- Protects a car's underside and paint from the steel saddle of a 2.5 t garage jack.
- Heights are from the saddle's underside.
- The saddle is a round dish, 122 mm outside and 110 mm inside. Its floor is at 6 mm, with a 6 mm inside corner radius.
- The rim is at 12.5 mm. Four teeth, 28 mm wide and equally spaced, rise from it to 16 mm.
- In the centre is a screw head, 16 mm across, whose top is at 13.3 mm.
- The car must meet the pad before the teeth, but each millimetre of pad adds to the jack's lowest height.
- 24.5 kN presses down on it. Oil, grease and water reach it.
- It should lift out by hand when worn.
- 8,000 a year.

Oil and grease rule out natural rubber, so the pad is NBR, pressed in a closed mould. It fills the dish: 110 mm across, with the same 6 mm radius at the bottom corner. The dish holds it sideways, so it needs no fastener and lifts out.

Its top is at 17 mm, 1 mm above the teeth. That gives the car rubber first and adds little height. Under load the rubber squeezes down, so the teeth may still reach a soft surface.

Between the teeth, four tabs 4.5 mm thick spread over the rim to the saddle's full 122 mm, so the rim is covered too. They also stop the pad turning in the dish.

A 22 mm hole clears the screw head, which stays 3.7 mm below the top. Over the 110 mm disc less this hole, 24.5 kN is about 2.7 MPa. A narrow lifting point presses harder.

The part in CadQuery (millimetres):

```python
"""Saddle pad."""

import cadquery as cq

SADDLE_D = 122
SADDLE_T = 6
SADDLE_R = 6
SADDLE_RIM = 12.5
PAD_TOP = 17
TOOTH_W = 28


def dish(inset, height):
    """What the saddle's outer face (inset 0) or inner face (inset SADDLE_T) encloses."""
    return (
        cq.Workplane("XY", origin=(0, 0, inset))
        .circle(SADDLE_D / 2 - inset)
        .extrude(height - inset)
        .faces("<Z")
        .edges()
        .fillet(SADDLE_R + SADDLE_T - inset)
    )


# tabs between the saddle's teeth
rim = cq.Workplane("XY", origin=(0, 0, SADDLE_RIM))
tabs = (
    rim.circle(SADDLE_D / 2)
    .extrude(PAD_TOP - SADDLE_RIM)
    .cut(rim.rect(SADDLE_D + 2, TOOTH_W).extrude(PAD_TOP - SADDLE_RIM))
    .cut(rim.rect(TOOTH_W, SADDLE_D + 2).extrude(PAD_TOP - SADDLE_RIM))
)

pad = (
    dish(SADDLE_T, PAD_TOP)
    .union(tabs)
    .faces(">Z")
    .workplane(origin=(0, 0, PAD_TOP))
    .hole(2 * 11)  # over the saddle screw
)

result = pad
```
